This is the long middle piece of a drone's tail drive shaft, which turns inside a boom of 23 mm bore. Distances are from its front end.

- A steel stub, 7.95 mm across, is bonded 18 mm deep into each end and held by a 2 mm cross pin, 10 mm from that end. The stubs' shoulders stand 15 mm beyond its ends and 942 mm apart.
- The stubs run in bearings centred 17.5 mm beyond each end.
- Two more bearings, 10 mm bore and 5 mm wide, support it at 302.5 and 617.5 mm. They are slid along it and then bonded in place.
- Torque: 0.46 N m at full tail thrust.
- Speed: 7,000 rpm; it must stay well below its whirling speed.
- The two pins lie parallel, to keep the gears in phase.
- 60 a year, as light as is practical.

Whirling governs here, not torque: 0.46 N m causes about 4 MPa of shear, and some 16 MPa at the edges of the pin holes. The longest span between bearings is 320 mm. A drawn 6061-T6 tube, about 10 mm outside and 8 mm inside, whirls there near 15,000 rpm, twice the running speed. Steel would whirl at about the same speed, since it is stiffer and heavier in the same proportion, but the tube would weigh about 200 g instead of 68 g.

The 8 mm bore takes the stubs with room for adhesive. The outside is ground centreless to 9.95 mm over the whole 912 mm. That lets the 10 mm bearings slide to their places, leaves 0.05 mm on the diameter for retaining compound, and trues the surface of the drawn tube.

A 2 mm hole crosses the tube 10 mm from each end. Both are reamed in one jig so that they lie parallel. Nothing else is cut into it, so it stays balanced.

The part in CadQuery (millimetres):

```python
"""Drive tube."""

import cadquery as cq

TAIL_Y = 1060  # mast to tail shaft: the tail disc lies wholly outside the main one
PLAY = 0.05  # running and sliding fits, on the diameter
TAIL_GEAR_TEETH, TAKE_OFF_TEETH = 123, 21  # the tail turns 5.86 times as fast as the mast
COUNTER_Y = (TAIL_GEAR_TEETH + TAKE_OFF_TEETH) / 2
MITRE_BACK = 18
PLUG_FLANGE = 2
BOOM_START, BOOM_END = COUNTER_Y + MITRE_BACK + PLUG_FLANGE, TAIL_Y - MITRE_BACK - PLUG_FLANGE
TUBE_D = 10
TUBE_GAP = 18
TUBE_PIN = 10
TUBE_SEAT = TUBE_D - PLAY  # its outside as ground: the support bearings slide along it and are bonded at their places
TUBE_L = BOOM_END - BOOM_START - 2 * TUBE_GAP


def make_drive_tube():
    tube = cq.Workplane("XY").circle(TUBE_SEAT / 2).circle((TUBE_D - 2) / 2).extrude(TUBE_L)
    pins = (
        cq.Workplane("YZ", origin=(-TUBE_D / 2, 0, 0))
        .pushPoints([(0, TUBE_PIN), (0, TUBE_L - TUBE_PIN)])
        .circle(2 / 2)
        .extrude(TUBE_D)
    )
    return tube.cut(pins)


result = make_drive_tube()
```
